An encoder disk has to be mounted on the rear end of a motor shaft. Heights count rearward from the shaft's end face.

The shaft is 12 mm across there and has an 8 mm bore, 13 mm deep. The disk is 0.1 mm steel with a 10 mm bore, and its front face must lie at height 8, square to the shaft. Its tracks begin at radius 12.8 mm, and a detector stands in front of them from radius 11.8. Up to height 5.8 the hub turns inside a 16 mm hole. Behind the disk there is room up to height 17, but only out to radius 9.9; from there the light source's arm reaches over the disk, at height 8.9.

On the bench, somebody turns the disk by hand until its signals match the motor, and it must stay put while they fetch the key. Then it is locked from behind with a hand tool, without shifting, for good. Speeds reach 6,000 rpm, with hard reversals. Build rate: 12,000 a year.

A set screw would push the disk sideways as it locks. I grip the bore from inside instead, with a mandrel that opens evenly.

The hub is turned from 6061-T6. Its mandrel is 10 mm long, and two crossed slits, 0.8 mm wide and 7.5 mm long, split it into four fingers. At their tips these measure 8.03 mm, so they rub in the 8 mm bore and hold the disk while it is phased. The root is 7.96 mm and slides. Inside the tips, a taper from 6.7 to 5.3 mm takes a cone that an M3 screw draws in from behind.

A 14 mm collar rests on the shaft's end face and sets the height, with 1 mm to spare in the 16 mm hole. Above it, an 18 mm flange backs the thin disk at height 8 and stays well inside the detector. A 9.98 mm spigot centres the disk while its glue sets.

The part in FreeCAD (millimetres):

```python
"""Encoder hub."""

import math
import FreeCAD as App
import Part
from FreeCAD import Vector

DRAFT = 1.5
M3_CLEAR = 3.4
MANDREL_D = 8
MANDREL_L = 10
MANDREL_PLAY = 0.04
FINGER_GRIP = 0.03
DISK_AT = 8
DISK_BORE = 10
HUB_COLLAR_D, HUB_FLANGE_D, HUB_FLANGE_T, HUB_TOP = 14, 18, 1.5, 9.8
CONE_BIG, CONE_SMALL, CONE_L, HUB_RELIEF_L, SLIT_W, SLIT_L = 6.7, 5.3, 5, 8, 0.8, 7.5


def lean(depth, draft=DRAFT):
    return depth * math.tan(math.radians(draft))


def half_section(points):
    """Radius and z of a round piece, to be revolved; a third number in a point is that corner's radius."""
    corners = [Vector(p[0], 0, p[1]) for p in points]
    ends = []
    for i, p in enumerate(points):
        corner = corners[i]
        if len(p) == 2:
            ends.append((corner, None, corner))
            continue
        back = (corners[i - 1] - corner).normalize()
        ahead = (corners[(i + 1) % len(corners)] - corner).normalize()
        half = back.getAngle(ahead) / 2
        setback = p[2] / math.tan(half)
        middle = corner + (back + ahead).normalize() * (p[2] / math.sin(half) - p[2])
        ends.append((corner + back * setback, middle, corner + ahead * setback))
    edges = []
    for i, (start, middle, end) in enumerate(ends):
        edges.append(Part.LineSegment(ends[i - 1][2], start).toShape())
        if middle is not None:
            edges.append(Part.Arc(start, middle, end).toShape())
    return Part.Face(Part.Wire(edges))


def hub_outside():
    """Radius and z from the mandrel's tip to the back."""
    fingers, stem, under = (MANDREL_D + FINGER_GRIP) / 2, (MANDREL_D - MANDREL_PLAY) / 2, DISK_AT - HUB_FLANGE_T
    collar, flange, spigot = HUB_COLLAR_D / 2, HUB_FLANGE_D / 2, (DISK_BORE - 0.02) / 2
    return [(fingers - 0.3, -MANDREL_L), (fingers, 0.5 - MANDREL_L), (fingers, CONE_L - MANDREL_L), (stem, CONE_L + 1 - MANDREL_L), (stem, 0, 0.2),
            (collar, 0), (collar, under, 0.2), (flange, under), (flange, DISK_AT), (spigot, DISK_AT), (spigot, HUB_TOP - 0.3), (spigot - 0.3, HUB_TOP)]


relief_end = HUB_RELIEF_L - MANDREL_L
hub = half_section([*hub_outside(), (M3_CLEAR / 2, HUB_TOP), (M3_CLEAR / 2, relief_end + lean((CONE_SMALL - M3_CLEAR) / 2, 31)),
                    (CONE_SMALL / 2, relief_end), (CONE_SMALL / 2, CONE_L - MANDREL_L), (CONE_BIG / 2, -MANDREL_L)])
hub = hub.revolve(Vector(0, 0, 0), Vector(0, 0, 1), 360)
slit_x = Part.makeBox(HUB_COLLAR_D, SLIT_W, SLIT_L, Vector(-HUB_COLLAR_D / 2, -SLIT_W / 2, -MANDREL_L))
slit_y = Part.makeBox(SLIT_W, HUB_COLLAR_D, SLIT_L, Vector(-SLIT_W / 2, -HUB_COLLAR_D / 2, -MANDREL_L))
hub = hub.cut(slit_x.fuse(slit_y).removeSplitter())

result = hub
Part.show(result)
```
